- Keeps mud and fingers off the top of a powered wheelchair's left rear tyre.
- Datum: the wheel's axle, at the outer face of the leg that carries it. x is forward, y up the leg, z outward.
- Tyre: radius 152.5 mm, from z = 7.5 to 64.5, with knobs.
- Leg: two M5 threads in its outer face, at (−6, 108) and (−24, 144).
- A cover on the same face begins at y = 171 and stands 10 mm proud.
- At least 50° of the tyre should be shielded, more of it behind the leg than ahead.
- Gets stones, wet mud, frost, and knocks when the chair is loaded into a car.
- 3,000 a year.

A guard this exposed should bend and spring back, so it is polypropylene, 3 mm thick. It must be an impact copolymer: the plain homopolymer turns brittle near 0 °C, and a stone or a knock in frost could crack it.

It is a 60° sector of a drum, from 18° ahead of the leg line to 42° behind it. A flat web lies on the leg and a rim reaches out over the tyre to z = 63. The web's outer face is at z = 3, which leaves 4.5 mm to the tyre's side. The rim's inner radius is 165 mm, 12.5 mm off the tread, so that mud can pass. Its outside starts at 168 mm, just short of the cover at 171.

The rim opens outward by 2°, so the two mould halves part along the wheel's axis without slides. A 9 mm outer bend joins web and rim. Two 5.5 mm holes take M5 button screws, whose low heads stay clear of the tyre.

CAD program (FreeCAD, mm):

```python
"""Rear mudguard left, drawn from the axle at the chair's centre plane: the leg's outer face is at z = -250, and outward is -z."""

import math
import FreeCAD as App
import Part
from FreeCAD import Vector


def polar(r, angle):
    return Vector(r * math.cos(math.radians(angle)), r * math.sin(math.radians(angle)), 0)


LEG_W = (238, 250)
REAR_GUARD_SCREWS = [Vector(-6, 108, 0), Vector(-24, 144, 0)]
GUARD_WALL = 3
REAR_GUARD = (94, 168, LEG_W[1], 313, 9, 72, 132)
hub, r, w0, w1, bend, start, end = REAR_GUARD


def outline(points, radius, z=0, grow=0):
    """Lines and tangent arcs through the corners, counterclockwise and convex, moved outward by grow."""
    ways = [(b - a).normalize() for a, b in zip(points, points[1:] + points[:1])]
    new = radius + grow
    arcs = []
    for p, come, go in zip(points, ways[-1:] + ways[:-1], ways):
        centre = p + (go - come) * (radius / come.cross(go).z) + Vector(0, 0, z)
        arcs.append((
            centre + Vector(come.y, -come.x, 0) * new,
            centre + (come - go).normalize() * new,
            centre + Vector(go.y, -go.x, 0) * new,
        ))
    edges = []
    for arc, following in zip(arcs, arcs[1:] + arcs[:1]):
        edges.append(Part.Arc(*arc).toShape())
        edges.append(Part.LineSegment(arc[2], following[0]).toShape())
    return Part.Wire(edges)


def slab(points, radius, z0, z1, draft=2):
    """An outline drawn from z0 to z1, narrowing by draft."""
    grow = -abs(z1 - z0) * math.tan(math.radians(draft))
    return Part.makeLoft([outline(points, radius, z0), outline(points, radius, z1, grow)], True, True)


def rod(d, z0, z1, at):
    return Part.makeCylinder(d / 2, z1 - z0, Vector(at.x, at.y, z0))


def guard_drum(less=0, more=0):
    """The whole round that a mudguard is a sector of; it opens out by 2 degrees."""
    slope = math.tan(math.radians(2))
    z0 = w0 + less
    height = w1 + more - z0
    drum = Part.makeCone(r - less, r - less + slope * height, height, Vector(0, 0, z0))
    rim = [e for e in drum.Edges if abs(e.CenterOfMass.z - z0) < 0.01]
    return drum.makeFillet(bend - less, rim)


def mudguard(screws):
    corners = [polar(hub, start), polar(200, start), polar(250, (start + end) / 2), polar(200, end), polar(hub, end)]
    piece = guard_drum().cut(guard_drum(GUARD_WALL, 1))
    piece = piece.common(slab(corners, 6, w0 - 0.5, w1 + 1, 4))
    for at, d in screws:
        piece = piece.cut(rod(d, w0, w0 + GUARD_WALL, at))
    return piece.removeSplitter()


right = mudguard([(p, 5.5) for p in REAR_GUARD_SCREWS])

left = right.mirror(Vector(0, 0, 0), Vector(0, 0, 1))

result = left
Part.show(result)
```
